- Outer door over the fuse compartment at the back of an outdoor robot.
- It fills an opening of 285 × 171 mm with 16.5 mm corners, in a painted ABS wall, and should look like part of that wall.
- Behind the opening a steel frame gives it a seat, 5 mm below the wall's outer face.
- The frame has four M4 threads, at ±135 and ±55 mm from the centre.
- A second, sealed cover lies behind, so this one only sheds rain and keeps hands out.
- Sun and frost: -10 to 40 °C in the air.
- Yearly need: 200.

Since the sealing is done behind it, this can be a flat sheet. I rout it from 5 mm ABS, the depth of the seat, and paint it with the body. A laser would melt the edges and give off hydrogen cyanide. No tool is needed.

ABS is chosen for the gap. The door is 284 × 170 with 16 mm corners, so 0.5 mm shows all round. It grows with the wall and the gap stays even. An aluminium door would lose about 0.8 mm of the 1 mm total if the wall shrank through 40 K.

The price is movement against the steel frame. Holes of 4.5 mm round M4 screws would allow 0.25 mm, which at 146 mm from the centre covers about 22 K either way. That is too little. Fitted at 20 °C, the door sees 30 K of cold, and some 35 K of warmth in full sun. It then grows 0.4 mm at each screw, and the 0.15 mm that such a hole can't give might bow the sheet out by up to 5 mm. So the four holes are 5 mm: they allow 0.5 mm, or 44 K either way. The screws are tightened only lightly, so that the sheet can slide under their heads, and a locking patch on each thread keeps them in. The door is centred in its opening as it is screwed on.

The model, in build123d:

```python
"""Service door."""

from build123d import *

SIDES = (-1, 1)
HANGING = (Align.CENTER, Align.CENTER, Align.MAX)


def grid(x, y):
    return [(sx * x, sy * y) for sy in SIDES for sx in SIDES]


def drill(places, diameter, depth):
    """Holes that run down each place's z axis."""
    with Locations(*places):
        Cylinder(diameter / 2, depth, align=HANGING, mode=Mode.SUBTRACT)


def level(points, z):
    return [(x, y, z) for x, y in points]


SHELL_WALL = 4
DOOR = (284, 170)
DOOR_LAP = 12
DOOR_SCREWS = grid(135, 55)
DOOR_HOLE = 5  # wide for M4: the door grows more with heat than its steel frame
TAPE_T = 1
DOOR_T = SHELL_WALL + TAPE_T


def door_plan(grow=0):
    with BuildSketch() as plan:
        RectangleRounded(DOOR[0] + 2 * grow, DOOR[1] + 2 * grow, DOOR_LAP + 4 + grow)
    return plan.sketch


with BuildPart() as door:
    extrude(door_plan(), DOOR_T)
    drill(level(DOOR_SCREWS, DOOR_T), DOOR_HOLE, DOOR_T)

result = door.part
```
